Design the base piece of a small scissor jack, the part that spreads its load onto a beam and is bolted to it. 200 a year.

The datum is the middle of the jack, x along the beam. The beam is a 45 mm square tube with 1.6 mm walls and corners rounded to 3.5 mm. Two M8 bolts come up through it at x = ±53 mm, with nuts and 16 mm washers on top of your piece. Two upright cheeks of 2.5 mm sheet are welded on top. Their inner faces are 20.5 mm either side of the centre line as far as x = ±30. From there they flare out at 18 degrees and end at x = ±66, 32 mm out.

The cheeks press down with 1.8 kN together at worst. Dry hall, no press tools.

This piece only ties the cheeks together and gives the bolts something to hold. The load hardly bends it: the cheeks' straight parts stand 20.5 to 23 mm out, over the beam's rounded corners, and the flat that carries the sheet ends at 22.5 - 3.5 = 19 mm. Each cheek's 900 N thus has a lever of 21.75 - 19 = 2.75 mm, which makes 2475 N mm. Over the 60 mm of the straight part the sheet's section modulus is 60 x 2.5² / 6 = 62.5 mm³, so the stress is about 40 MPa, against a yield strength of 235 MPa. Flat S235 sheet of 2.5 mm, the same as the cheeks, is enough and welds evenly to them.

The outline follows the cheeks and leaves about 3 mm outside them for the weld bead. That makes it 138 mm long, 52 mm wide in the middle and 77 mm at the ends, with edges that flare at the same 18 degrees. The corners are rounded to 3 mm.

Two 9 mm holes at ±53 mm clear the M8 bolts. Everything is one laser cut, tumbled to take off the burrs. Paint goes on after the cheeks are welded.

The part in OpenSCAD (millimetres):

```openscad
// Foot sole.

$fn = 96;

FOOT_BOLT_X = 53;
BOLT_HOLE = 9;
SHEET = 2.5;
PLAY = 0.5;
UPPER_ARM_W = 34;
LOWER_ARM_W = UPPER_ARM_W + 2 * (SHEET + PLAY);
FOOT_L = 138;
FOOT_LAND = 3;
CHEEK_Y = LOWER_ARM_W / 2 + PLAY;
CHEEK_FLAT = 30;
CHEEK_FLARE = 18;
eps = 0.01;

waist = CHEEK_Y + SHEET + FOOT_LAND;
end = waist + (FOOT_L / 2 - CHEEK_FLAT) * tan(CHEEK_FLARE);
half = [[-FOOT_L / 2, -end], [-CHEEK_FLAT, -waist], [CHEEK_FLAT, -waist], [FOOT_L / 2, -end]];

module outline() {
    // rounds the outer corners and the waist corners alike
    offset(r = -FOOT_LAND)
        offset(r = 2 * FOOT_LAND)
            offset(delta = -FOOT_LAND)
                polygon(concat(half, [for (p = half) -p]));
}

difference() {
    linear_extrude(SHEET)
        outline();
    for (x = [-FOOT_BOLT_X, FOOT_BOLT_X])
        translate([x, 0, -eps])
            cylinder(d = BOLT_HOLE, h = SHEET + 2 * eps);
}
```
